The hub joins a motor's shaft to the friction disc of its holding brake. The disc must slide along it freely, by a few tenths of a millimetre, with little play in rotation.

Lengths run from the shaft's shoulder towards the rear:
- Shaft: 15 mm seat, shoulder 16.8 mm across at 0, circlip at 12 mm. A parallel key 5 × 5 × 10 is centred at 6 mm and stands 2 mm out of the shaft.
- Disc: 1.8 mm thick, from 4.35 to 6.15 mm, give or take 0.25. Its bore has an involute spline of module 1 with 26 teeth at 20°, 24.4 mm across its tips and 28.4 across its roots.
- A brake plate with a 29 mm bore stands still around the first 3.5 mm. The hub goes in last, from the rear, through disc and plate.
- Torque: 12.2 N m, either way.
- Dry, up to about 125 °C.
- 3,000 a year.

Between shoulder and circlip the length is fixed at 12 mm. The disc's spline sets the teeth: module 1, 26 teeth, 28 mm over the tips, which pass the plate's 29 mm bore with 0.5 mm all round.

The teeth run from 2.5 to 12 mm, so the disc stays fully on them through its float and tolerance. The first 2.5 mm are a plain nose of 23 mm, smaller than the teeth's roots. The hob runs out over it, and it leads the hub into the disc. The tooth ends there are chamfered.

The key is the hardest-worked place: 12.2 N m at 7.5 mm is 1,630 N on about 5 × 2 mm, or 163 MPa. C45 bears that; aluminium or a plastic hub would be at risk. The keyway is 2.3 mm deep and leaves about 1.4 mm of wall at the nose.

The blank is turned from bar, then hobbed, broached and blackened.

CAD program (CadQuery, mm):

```python
"""Brake hub. z = 0 is its rear end, at the circlip; the nose's end, at z = 12, meets the shaft's shoulder."""

import math
import cadquery as cq

LEAD_IN = 0.6
HUB_BORE = 15
KEY_W = 5
KEYWAY_DEPTH = 2.3
MODULE = 1
SPLINES = 26
HUB_L = 12
HUB_NOSE_D = 23
HUB_NOSE_L = 2.5


def polar(radius, angle):
    return radius * math.cos(math.radians(angle)), radius * math.sin(math.radians(angle))


def spin(points):
    return cq.Workplane("XZ").polyline(points).close().revolve(360, (0, 0, 0), (0, 1, 0))


def bore_out(contour):
    """All between a contour and the axis, to be taken away."""
    return spin([*contour, (0, contour[-1][1]), (0, contour[0][1])])


def spline(root, tip, extra):
    """An involute spline of 20 degrees, its teeth thicker by extra; a gap lies on the x axis."""
    pitch, step = MODULE * SPLINES / 2, 360 / SPLINES
    base = pitch * math.cos(math.radians(20))

    def involute(r):
        a = math.acos(min(base / r, 1))
        return math.tan(a) - a

    def half(r):
        return math.degrees((math.pi * MODULE / 2 + extra) / (2 * pitch) + involute(pitch) - involute(r))

    teeth = cq.Workplane("XY").moveTo(*polar(root, 0.5 * step - half(root)))
    for k in range(SPLINES):
        rise, fall = ([polar(r, (k + 0.5) * step + side * half(r)) for r in (root, pitch, tip)] for side in (-1, 1))
        teeth = (
            teeth.threePointArc(rise[1], rise[2])
            .threePointArc(polar(tip, (k + 0.5) * step), fall[2])
            .threePointArc(fall[1], fall[0])
            .threePointArc(polar(root, (k + 1) * step), polar(root, (k + 1.5) * step - half(root)))
        )
    return teeth.close()


pitch = MODULE * SPLINES / 2
tip, top = pitch + MODULE, HUB_L - HUB_NOSE_L

hub = (
    spline(pitch - 1.25 * MODULE, tip, 0)
    .extrude(top)
    .cut(spin([(tip - LEAD_IN, top), (tip + 1, top), (tip + 1, top - LEAD_IN - 1)]))
    .union(cq.Workplane("XY").circle(HUB_NOSE_D / 2).extrude(HUB_L))
    .cut(bore_out([
        (HUB_BORE / 2 + 0.3, 0),
        (HUB_BORE / 2, 0.3),
        (HUB_BORE / 2, HUB_L - 0.3),
        (HUB_BORE / 2 + 0.3, HUB_L),
    ]))
    .cut(cq.Workplane("XY").box(HUB_BORE / 2 + KEYWAY_DEPTH, KEY_W, HUB_L, centered=(False, True, False)))
)

result = hub
```
